One fastener, two jobs: it is the pin between a blade tail and a handle, and it is the post that a latch hooks onto to keep the tool shut.

Heights are from the handle's outer face, on the latch side. The handle is a channel 14.2 mm wide with a 6 mm hole through each wall. Between the walls sits the blade's eye, 10.3 mm wide, also with a 6 mm hole. The joint must turn freely after assembly with no adjusting. On the far side go an M5 washer, 1 mm thick, and an M5 self-locking nut, 6.2 mm high.

The latch plate sweeps past between 2.65 and 4.15 mm above the face. Its hook is cut for a 7 mm round post, pulls with about 40 N, and must not lift off. The blade pushes across the pin with up to 1,900 N. Assembly uses a No. 2 cross driver. 100,000 a year, damp conditions.

A stepped screw does both jobs. Under the head is a collar 7 mm in diameter and 4.75 mm long, which is the post. It stands on the handle's face and holds the head 0.6 mm above the latch plate; the 9.5 mm head keeps the hook from lifting off.

Below it runs a 5.89 mm shoulder, 14.3 mm long. The washer and nut tighten against its end, so the 14.2 mm handle keeps 0.1 mm of play without any adjusting. Drive the nut to 2 N m and no more: the shoulder's end bears on the washer with a ring of only 5.2 mm². 2 N m puts about 2 kN on it, or 390 MPa; the 5.5 N m usual for M5 would put on about 1,000 MPa, sink the shoulder into the washer and use up the play. The M5 end is 8 mm long, enough for washer and nut.

The pin is loaded in two shear planes: 1,900 N on 2 × 27 mm² is 35 MPa. All the steps of the headed blank shrink toward the tip, which suits cold heading in 23MnB4 with a rolled thread. It is hardened and nickel-plated. The domed head has a No. 2 cross recess.

The model, in CadQuery:

```python
"""Post screw, head up. z = 0 is the underside of the head; the handle's outer face is at z = -4.75."""

import math

import cadquery as cq

FIT = 0.11  # running clearance in a reamed hole, 0.1 once the screw is plated
PIN_HOLE, THREAD_D = 6, 5  # the linkage screws have a shoulder and an M5 end
PIN_D = PIN_HOLE - FIT
SIDE_PLAY = 0.15  # a side
SHEET = 1.8
LEFT_W = 14.2  # over the channel of the handle that this screw holds
RIGHT_W = LEFT_W + 2 * (SHEET + SIDE_PLAY)
LATCH_T = 1.5
POST_D = 7
HEAD_D, HEAD_H, HEAD_RIM = 9.5, 3.2, 0.9
CROSS_SPAN, CROSS_ARM, CROSS_CORE, CROSS_DEPTH = 4.8, 1.1, 1.3, 2.4
THREAD_PITCH, SCREW_END = 0.8, 8  # M5, and how far it stands out of the shoulder
END_PLAY = 0.1  # left to the handles when nut and washer are tight on their screw's shoulder
WAVE_GAP = 0.7
LATCH_Z = RIGHT_W / 2 + WAVE_GAP
POST_TOP = LATCH_Z + LATCH_T + 4 * SIDE_PLAY


def cross_outline():
    arm = [(CROSS_CORE, -CROSS_ARM / 2), (CROSS_SPAN / 2, -CROSS_ARM / 2), (CROSS_SPAN / 2, CROSS_ARM / 2), (CROSS_CORE, CROSS_ARM / 2)]
    return [(c * x - s * y, s * x + c * y) for c, s in [(1, 0), (0, 1), (-1, 0), (0, -1)] for x, y in arm]


def shank_profile(length, shoulder, shank_d, thread_d, pitch, rolled=True):
    """Half section (r, z) from the tip up to a shoulder; the thread, or its blank."""
    neck = (thread_d - 0.65 * pitch) / 2
    end = thread_d / 2 if rolled else neck
    run_out = [(end, -shoulder - pitch), (neck, -shoulder - pitch)] if rolled else []
    return [(0, -length), (end - 0.5, -length), (end, 0.5 - length), *run_out, (neck, -shoulder), (shank_d / 2, -shoulder)]


def screw_profile(grip, collar=0, rolled=True):
    """Half section (r, z) of a linkage screw, from its tip to the rim of its head. grip: from the head to the shoulder."""
    post = [(PIN_D / 2, -collar), (POST_D / 2, -collar), (POST_D / 2, 0)] if collar else [(PIN_D / 2, 0)]
    return [*shank_profile(grip + SCREW_END, grip, PIN_D, THREAD_D, THREAD_PITCH, rolled), *post, (HEAD_D / 2, 0), (HEAD_D / 2, HEAD_RIM)]


def make_screw(grip, collar=0):
    profile = screw_profile(grip, collar)
    rise = HEAD_H - HEAD_RIM
    dome_r = ((HEAD_D / 2) ** 2 + rise**2) / (2 * rise)
    half = math.atan2(rise, HEAD_D / 2)
    dome_mid = (dome_r * math.sin(half), HEAD_H - dome_r * (1 - math.cos(half)))
    screw = (
        cq.Workplane("XZ")
        .polyline([(0, HEAD_H), *profile])
        .threePointArc(dome_mid, (0, HEAD_H))
        .close()
        .revolve(360, (0, 0, 0), (0, 1, 0))
    )
    cross = cq.Workplane("XY").workplane(offset=HEAD_H - CROSS_DEPTH).polyline(cross_outline()).close().extrude(CROSS_DEPTH + 1)
    return screw.cut(cross)


POST_SCREW = dict(grip=POST_TOP + LEFT_W / 2 + END_PLAY, collar=POST_TOP - LEFT_W / 2)

result = make_screw(**POST_SCREW)
```
